- Closes the opening between two upright posts at the end of a scanner's frame, so that nobody reaches in toward a moving carriage.
- The posts are 310 mm apart, and each face is 90 mm wide. Datum: middle of the gap, at the top of the base bar.
- Each post has a slot for M5 nuts, 22.5 mm in from the edge beside the gap.
- A crossbar closes the gap from 460 to 550 mm.
- Cables pass through the gap. At the posts' faces on the carriage's side they lie up to 61 mm above the base bar.
- The carriage's drive belt, 25 mm wide, runs through the gap too, centred 60 mm to one side of the middle and up to 10 mm above the base bar.
- The panel is on the carriage's side. The carriage's bumper comes to 5 mm from the posts' faces.
- Load: a knee or a hand. Dry room.
- Quantity: 10 a year.

The 5 mm left by the bumper rules out a folded or framed panel. A flat 2 mm sheet of 5052 with M5 button heads, 2.75 mm high, stands out 4.75 mm in all.

It is 380 mm wide, so it laps each post by 35 mm. That puts the 5.5 mm holes on the slot lines, 355 mm apart, with about 10 mm of sheet outside them. Its height is 455 mm, from 5 to 460 mm above the base bar. The top meets the crossbar, and no hand passes the 5 mm below.

A sheet that ended above the cables would be simpler, 390 mm high and without cut-outs. But it would leave a strip 70 mm high, and a hand goes through that to the moving carriage. So belt and cables have close cut-outs. The belt's is 35 mm wide and reaches 15 mm above the base bar, which leaves 5 mm beside and above the belt; about 6 mm stay under it.

The cables lie in different places at the frame's two ends, so each end has cable holes of its own, and the 10 a year are five of each kind:
- At the stop button's end a single 5 mm lead passes, 127.5 mm from the middle on the belt's side and 45 mm above the base bar. Its hole is 10 mm, with a 5 x 10 rubber grommet. The bumper passes on the other side of the middle, clear of the grommet.
- At the socket end there is a 20 mm hole behind each of the seven sockets, 22 mm apart and by turns 38 and 55 mm above the base bar. Each has a closed rubber grommet, pierced for its leads. The bumper stops 65 mm from the posts' faces there, so the grommets have room.

The leads are drawn through before their far ends are wired. The cables' designer is asked to run those of the four lower sockets, earth wires included, straight through their holes, and to bend them only past the sheet. The thickest, 9 mm with a bend of 31.5 mm, then takes 38 of the 65 mm. The three upper sockets are 70 mm above the base bar, so their leads, 7 mm thick at most, slope down 15 mm to their holes over the 30 mm before the sheet.

The model below builds the sheet for the stop button's end; with SOCKET_END in place of STOP_END in its last constant it builds the other.

Four screws, 365 mm apart in height, hold it. The lower two are 50 mm above the base bar, because the connectors in the posts' feet cross the slots up to 26 mm and leave no room for a nut. The blank is laser-cut with 3 mm corners, and its edges are broken, as people step past it.

CAD program (CadQuery, mm):

```python
"""Side panel.

The origin is the middle of the face that lies on the posts, 232.5 mm above the base bar; y points up, and z toward the carriage.
SIDE_BAR_Z and SIDE_PANEL_Z count from the floor, 130 mm below the top of the base bar.
"""

import cadquery as cq

G = 45
WIDE = 90
CLEAR = {3: 3.4, 4: 4.5, 5: 5.5, 6: 6.6, 8: 9}  # ISO 273
SHEET = 2
MID_POST_Y = 3330
REAR_POST_Y = 3730
SIDE_BAR_Z = 590
SIDE_PANEL_Z, SIDE_PANEL_LAP = 135, 35
DECK_Z = 130  # top of the base bar
BELT_CUT = (-60, 35, 10)  # middle, width and height; it clears the belt by 5 at its sides and above
# Cable holes: diameter, and places from the middle and above the base bar
STOP_END = 10, [(-127.5, 45)]
SOCKET_END = 20, [(22 * k - 3, 55 if k % 2 else 38) for k in range(7)]  # this sheet is turned over, with its other face on the posts
CABLE_HOLE, CABLES_AT = STOP_END  # SOCKET_END for the other end

SIDE_GAP, SIDE_PANEL_H = REAR_POST_Y - MID_POST_Y - WIDE, SIDE_BAR_Z - SIDE_PANEL_Z
SIDE_SCREWS = (SIDE_GAP + G, SIDE_PANEL_H - 2 * G)  # the lower nuts sit above the connectors in the posts' feet
BASE_TOP = DECK_Z - SIDE_PANEL_Z - SIDE_PANEL_H / 2

result = (
    cq.Workplane("XY")
    .box(SIDE_GAP + 2 * SIDE_PANEL_LAP, SIDE_PANEL_H, SHEET, centered=(True, True, False))
    .edges("|Z")
    .fillet(3)
    .faces(">Z")
    .workplane(origin=(0, 0, 0))
    .moveTo(BELT_CUT[0], -SIDE_PANEL_H / 2)
    .rect(BELT_CUT[1], 2 * BELT_CUT[2])
    .cutThruAll()
    .pushPoints([(x, BASE_TOP + high) for x, high in CABLES_AT])
    .circle(CABLE_HOLE / 2)
    .cutThruAll()
    .rarray(*SIDE_SCREWS, 2, 2)
    .circle(CLEAR[5] / 2)
    .cutThruAll()
)
```
